One of two flat pieces that pull the cam of a 2 t plate lifting clamp shut; 3,000 a year.

- Datum: cam-end pin; axes fixed to the piece, x right and y up when shut, mm.
- Pins: 15.8 at the datum and at (-75.5, 122.5). A 6 mm spring pin is driven in at (19.5, 34.5) and carries half of a 190 N spring.
- Pull: 12 kN between the two large pins.
- Room across: 7.5, between side plate and cam.
- Wide open, it must come to rest on an 18.8 pin at (-38.5, 10.2) and stay clear of the plate's throat, whose corner has a radius of 13 about (-68.6, 76.1).
- Shut, a 22.2 sleeve stands at (-22.2, 122.6).
- To open the clamp, a pawl with a tip radius of 3 pushes down on its upper edge with up to 300 N. It must settle at (-7.5, 71).
- Outdoors, oiled.

A straight bar between the pins would cut across the throat's corner, so the inner edge is hollowed to a radius of 45, which clears it by 2 mm. Below the hollow, the same edge runs straight and lands on the 18.8 pin as the stop.

The hollow moves the metal about 12 mm off the line of pull. At its narrowest the link is 25 × 6.35 mm. There it sees 12 kN / 160 mm² = 75 MPa of tension and about 220 MPa of bending. That calls for 42CrMo4, hardened and tempered to 38 HRC, which also leaves room for a proof pull.

The ends have radii of 26 and 20 round 16 mm holes. An ear carries the spring pin. Above it a ledge takes the pawl and ends in a notch of radius 3.

The outline is laser-cut from 6.35 plate, and the holes are drilled and reamed in a jig to keep the pair alike.

The model, in FreeCAD:

```python
"""Link. The link pin is at the origin. Wide open, the inner edge lies on the cam pin; locked open, the pawl stands in the notch."""

from math import acos, atan2, cos, degrees, radians, sin
import FreeCAD as App
import Part
from FreeCAD import Vector


def polar(length, angle):
    return Vector(length * cos(radians(angle)), length * sin(radians(angle)), 0)


def heading(v):
    return degrees(atan2(v.y, v.x))


LINK_T = 6.35
ACCESS = Vector(-42, 105.5, 0)
BIG_HOLE = 19
SMALL_HOLE = 16
PIN_PLAY = 0.2
BIG_PIN = BIG_HOLE - PIN_PLAY
SHACKLE_PIN = Vector(ACCESS.x, 144, 0)
LINK_PIN = Vector(33.5, 21.5, 0)
LINK_SPAN = SHACKLE_PIN - LINK_PIN
ANCHOR = Vector(53, 56, 0)
ANCHOR_D = 6
LINK_HEAD_R = 20
CAM_OPEN = 45
LINK_FOOT_R, LINK_EAR_ARCS = 26, [(Vector(57.5, 40.5, 0), -3.5), (ANCHOR, 6), (Vector(50, 88, 0), 4.5)]
NOTCH = Vector(26, 92.5, 0)  # at the inner end of the link's ledge
WAIST_R, WAIST_AT = 45, 67  # the links bow round the throat
PAWL_R = 3
O = Vector(0, 0, 0)


def outline(arcs):
    """The closed profile of a ring of arcs and their tangents; a radius of 0 is a corner."""
    ahead = arcs[1:] + arcs[:1]
    normals = [heading(b - a) - degrees(acos((ra - rb) / (b - a).Length)) for (a, ra), (b, rb) in zip(arcs, ahead)]
    centre, r = arcs[0]
    end = centre + polar(r, normals[0])
    edges = []
    for (centre, r), before, after in zip(ahead, normals, normals[1:] + normals[:1]):
        touch = centre + polar(r, before)
        edges.append(Part.LineSegment(end, touch).toShape())
        end = centre + polar(r, after)
        if r:
            turn = (after - before) % (360 if r > 0 else -360)  # hollow arcs run clockwise
            middle = centre + polar(r, before + turn / 2)
            edges.append(Part.Arc(touch, middle, end).toShape())
    return Part.Wire(edges)


def on_link(point):
    """Where a place of the wide open clamp lies on the link, from the link pin."""
    pin = polar(LINK_PIN.Length, heading(LINK_PIN) - CAM_OPEN)
    lean = degrees(acos((ACCESS.x - pin.x) / LINK_SPAN.Length))
    arm = point - pin
    return polar(arm.Length, heading(arm) + heading(LINK_SPAN) - lean)


heel = heading(on_link(O)) + degrees(acos((LINK_FOOT_R + BIG_PIN / 2) / LINK_PIN.Length))
waist = polar(LINK_FOOT_R + WAIST_R, heel) + polar(WAIST_AT, heel - 90)
ear = [(centre - LINK_PIN, r) for centre, r in LINK_EAR_ARCS]

profile = outline([(O, LINK_FOOT_R), *ear, (NOTCH - LINK_PIN, -PAWL_R), (LINK_SPAN, LINK_HEAD_R), (waist, -WAIST_R)])
plate = Part.Face(profile).extrude(Vector(0, 0, LINK_T))
holes = [Part.makeCylinder(SMALL_HOLE / 2, LINK_T, centre) for centre in (O, LINK_SPAN)]
holes.append(Part.makeCylinder(ANCHOR_D / 2, LINK_T, ANCHOR - LINK_PIN))

result = plate.cut(holes)
Part.show(result)
```
